- One sheet of a motor's stator tooth. Twelve teeth, 30° apart, close into a ring 115 across; each stack is 37 high.
- Radii count from the shaft axis, on the tooth's centreline.
- The rotor has eight poles and is 69 across; it needs 0.5 running gap. The field changes at up to 200 Hz.
- A coil lies round the tooth from radius 37.9 to 49.7, up to 6.4 thick a side, over 0.25 insulating liners. It is wound before the ring is closed.
- End insulators locate by a 2.3 peg at radius 53.3.
- The ring is shrunk into an aluminium housing, whose grip is gone near 100 °C. A 3 wide key then holds it, its inner face at radius 56.3. Peak 16 N m, or 278 N at the rim.
- The teeth must hold to each other without the housing.
- 5.3 million a year.

At 200 Hz the iron has to be thin and insulated, and millions of sheets call for a press tool. I blank them from varnished M400-50A strip, 0.5 mm thick, 74 to a stack.

The tooth is 10 mm wide and its shoe 14.6, which leaves 3.6 mm between neighbouring shoes. With twelve teeth and eight poles, each joint in the yoke carries about 0.58 of a tooth's flux. The yoke is 5.7 mm deep there, so it works as hard as the tooth. The peg hole and key notch lie on the centreline, where only half of that flux crosses, and beside them 3.8 mm of the yoke's 7.5 mm remains.

A round tongue of 2.2 mm stands out of one joint face and fits a socket in the other with 0.01 mm of play. Its centre lies 0.7 mm outside the face, so its neck is only 1.7 mm wide and it can't pull out sideways. Wound teeth slide together along the shaft. The tooth's root corners have a 0.75 mm radius, which the folded liner follows.

The part in FreeCAD (millimetres):

```python
"""Stator lamination."""

import math
import FreeCAD as App
import Part
from FreeCAD import Vector

SLOTS = 12
STATOR_D, STATOR_BORE = 115, 70
LAMINATION_T = 0.5
TOOTH_W, SHOE_W, SHOE_X, YOKE_X = 10, 14.6, 37.5, 50
TONGUE_R, TONGUE_D, TONGUE_OUT, TONGUE_PLAY = 54.6, 2.2, 0.7, 0.01  # a round dovetail, which slides in along the shaft
PILOT_HOLE_X, PILOT_HOLE = 53.3, 2.5
LINER_T = 0.25
LINER_RADIUS = 0.5
STATOR_KEY = (3, 3, 36, 1.2)  # width, height, length, depth in the stack
STATOR_KEY_X = STATOR_D / 2 - STATOR_KEY[3]
KEY_PLAY = 0.03


def polar(r, angle):
    return r * math.cos(math.radians(angle)), r * math.sin(math.radians(angle))


def dovetail(radius, angle):
    # the cylinder's seam faces clockwise, off the finished wall
    cylinder = Part.makeCylinder(radius, LAMINATION_T, Vector(-TONGUE_OUT, TONGUE_R, 0))
    cylinder.rotate(Vector(0, 0, 0), Vector(0, 0, 1), angle - 90)
    return cylinder


half, bore, flank, shoe = 180 / SLOTS, STATOR_BORE / 2, TOOTH_W / 2, SHOE_W / 2
tip = math.sqrt(bore ** 2 - shoe ** 2)
side = [(tip, shoe), (SHOE_X - shoe + flank, shoe), (SHOE_X, flank), (YOKE_X, flank), (YOKE_X, YOKE_X * math.tan(math.radians(half))), polar(STATOR_D / 2, half)]

lower = Part.makePolygon([Vector(x, -y, 0) for x, y in side])
upper = Part.makePolygon([Vector(x, y, 0) for x, y in reversed(side)])
outer_arc = Part.Arc(*[Vector(*polar(STATOR_D / 2, a), 0) for a in (-half, 0, half)]).toShape()
bore_arc = Part.Arc(Vector(tip, shoe, 0), Vector(bore, 0, 0), Vector(tip, -shoe, 0)).toShape()
segment = Part.Face(Part.Wire(lower.Edges + [outer_arc] + upper.Edges + [bore_arc]))

lamination = segment.extrude(Vector(0, 0, LAMINATION_T))
corners = [e for e in lamination.Edges
           if e.BoundBox.ZLength > LAMINATION_T / 2 and abs(abs(e.CenterOfMass.y) - flank) < 0.01]
lamination = lamination.makeFillet(LINER_RADIUS + LINER_T, corners)

lamination = lamination.fuse(dovetail(TONGUE_D / 2, half)).removeSplitter()
lamination = lamination.cut(dovetail(TONGUE_D / 2 + TONGUE_PLAY, -half))

# the winder holds each stack by this notch, and one takes the key
key_w = STATOR_KEY[0] + KEY_PLAY
lamination = lamination.cut(Part.makeBox(STATOR_KEY[1], key_w, LAMINATION_T, Vector(STATOR_KEY_X, -key_w / 2, 0)))
lamination = lamination.cut(Part.makeCylinder(PILOT_HOLE / 2, LAMINATION_T, Vector(PILOT_HOLE_X, 0, 0)))

result = lamination.removeSplitter()
Part.show(result)
```
